- Purpose: return electrode of an emergency release. A current of 0.13 A dissolves a thin wire in the sea, and flows through the water to this part for about 200 s.
- Mounting: flat side of a plastic post, with one M4 threaded insert. The same screw must hold the ring lug of the lead.
- Room: 20 mm in every direction from the screw's axis, and 8 mm out from the post.
- It sits in a flooded tail for the glider's whole life and must still conduct after months.
- Make two a year.

All this part has to offer is clean metal in contact with the sea. A 30 mm disc has about 690 mm² on its free face, a little of it under the lug and screw, so 0.13 A spreads to roughly 0.2 mA/mm² and little voltage is lost there. It stays within the 20 mm radius.

Stainless 316 keeps its open face sound through long wetting, but still sea water can pit it in crevices: under the lug and behind the disc. The lug's contact carries the current, so undo the screw after each long spell at sea, clean both faces, and replace the disc if it is pitted there. It is left bare, because paint or any other coating would block the current. A single 4.5 mm hole in the centre takes the M4 screw, which clamps disc and lug together, so the joint needs no solder. Being round, the disc cannot be fitted the wrong way.

It is laser-cut from 2 mm sheet, stiff enough to lie flat under one screw, and tumbled to take off the burr.

The model, in CadQuery:

```python
"""Cathode. Bare in the flooded tail: the burn current returns through the sea to it. Its screw holds the lead's lug."""

import cadquery as cq

CATHODE_D = 30
SHEET_T = 2
CLEAR = {3: 3.4, 4: 4.5, 5: 5.5, 6: 6.6}

result = (
    cq.Workplane("XY")
    .circle(CATHODE_D / 2)
    .circle(CLEAR[4] / 2)
    .extrude(SHEET_T)
)
```
